On the outside of a robot's side wall, a 16-tooth pinion drives a sector of a 64-tooth wheel, module 1, which lifts an arm. One part must carry both gears' free ends and cover the pinion against rain and fingers. Seen from outside, the sector's axis lies 40 mm to the right of the pinion's.

The pinion turns on a bush of 6 mm bore and the sector on one of 8 mm bore. Both gears end about 11.5 mm from the wall. Under the pinion sits a 29.5 mm driver disc. Two screw heads, 4.7 mm across and 1.4 mm high, stand on the wall 4 mm left of the pinion's axis, 17.3 mm above and below it. The sector and its arm sweep up and down on the right.

M3 nuts in the wall lie 24.5 mm above the pinion's axis, at 9 mm left and 5 mm right of it, and 41 and 52 mm below, at 42.5 mm right. The pinion may deliver 8.4 N m at stall. Nothing may stand more than 18 mm off the wall. Yearly need: ten.

Gear distance matters most, so both pins are milled in one piece with the plate that joins them, from 6061-T6 bar. No fit or screw lies between them.

At stall the teeth push with 8.4 N m / 8 mm / cos 20° = 1120 N. That acts about 2.9 mm from the root of the 5.94 mm pin: 1120 × 2.9 / 20.6 = 158 MPa, below the alloy's yield of some 275. A 0.4 mm fillet eases the root. The sector's pin is 7.94 mm. Hard anodising gives the bushes a wearing surface.

The bridge stands 14.8 mm off the wall, with a 3 mm plate over the gears. A wall wraps the pinion on three sides and stays open toward the sector. A leg runs down to the two lower nuts, clear of the sweep. The screw heads sit in 3 mm deep counterbores.

The part in OpenSCAD (millimetres):

```openscad
// Mirrored gear bridge. The origin lies on the pinion's axis, in the outer face; z runs toward the robot's wall, x toward the sector's axis and, once mirrored, y down.

$fn = 96;
eps = 0.01;

CLEAR_3 = 3.4;
MODULE = 1;
PINION_TEETH = 16;
SECTOR_TEETH = 64;
GEAR_CENTRES = MODULE * (PINION_TEETH + SECTOR_TEETH) / 2;
PINION_BUSH = [8, 6, 5];
SECTOR_BUSH = [10, 8, 8];
BUSH_PLAY = 0.06;

BRIDGE_H = 14.8;
BRIDGE_PLATE = 3;
BRIDGE_PIN = 5.1;
BRIDGE_PIN_R = 0.4;
BRIDGE_R = 6.5;
BRIDGE_BORE = [6.5, 3];  // diameter, depth

// x from the pinion toward the sector's axis, y up until the part is mirrored
BRIDGE_X = [-17, 51];
BRIDGE_Y = [-23.5, 30];
BRIDGE_CORNER = 18;

// a wall round the pinion, and a leg down to the lower nuts
HOOD_END = 12;
HOOD_NOSE = 15.2;
HOOD_HALF = 20.2;
LEG_X = 35;
LEG_FOOT = [-35.5, -58];

BRIDGE_SCREWS = [[-9, 24.5], [5, 24.5], [42.5, -41], [42.5, -52]];
LEAD_IN = 0.3;

// x, diameter
BRIDGE_PINS = [
    [0, PINION_BUSH[1] - BUSH_PLAY],
    [GEAR_CENTRES, SECTOR_BUSH[1] - BUSH_PLAY]
];

module bridge_plan() {
    nose = BRIDGE_X[0];
    end = BRIDGE_X[1];
    low = BRIDGE_Y[0];
    high = BRIDGE_Y[1];

    // rounds the outer corners and the inner one beside the leg
    offset(r = BRIDGE_R) offset(delta = -BRIDGE_R)
        offset(r = -BRIDGE_R) offset(delta = BRIDGE_R)
            polygon([
                [nose, low],
                [LEG_X, low],
                [LEG_X, LEG_FOOT[1]],
                [end, LEG_FOOT[1]],
                [end, high - BRIDGE_CORNER],
                [end - BRIDGE_CORNER, high],
                [nose, high]
            ]);
}

module hollow_plan() {
    translate([-HOOD_NOSE, -HOOD_HALF])
        offset(r = BRIDGE_R) offset(delta = -BRIDGE_R)
            square([BRIDGE_X[1], 2 * HOOD_HALF]);
    translate([HOOD_END, LEG_FOOT[0]])
        square([BRIDGE_X[1], -2 * LEG_FOOT[0]]);
}

// A pin with a filleted root and a chamfered tip
module pin(d) {
    r = d / 2;
    rotate_extrude()
        polygon(concat(
            [[0, -eps], [r + BRIDGE_PIN_R, -eps]],
            [for (a = [270:-7.5:180])
                [r + BRIDGE_PIN_R * (1 + cos(a)), BRIDGE_PIN_R * (1 + sin(a))]],
            [[r, BRIDGE_PIN - LEAD_IN], [r - LEAD_IN, BRIDGE_PIN], [0, BRIDGE_PIN]]
        ));
}

module screw_hole() {
    translate([0, 0, -eps]) {
        cylinder(d = CLEAR_3, h = BRIDGE_H + 2 * eps);
        cylinder(d = BRIDGE_BORE[0], h = BRIDGE_BORE[1] + eps);
    }
}

// z inward from its outer face. It stands on the wall round the pinion, which keeps off rain and fingers, and on the foot of its leg.
module gear_bridge() {
    difference() {
        linear_extrude(BRIDGE_H) bridge_plan();
        translate([0, 0, BRIDGE_PLATE])
            linear_extrude(BRIDGE_H) hollow_plan();
        for (p = BRIDGE_SCREWS)
            translate(p) screw_hole();
    }
    for (p = BRIDGE_PINS)
        translate([p[0], 0, BRIDGE_PLATE]) pin(p[1]);
}

mirror([0, 1, 0]) gear_bridge();
```
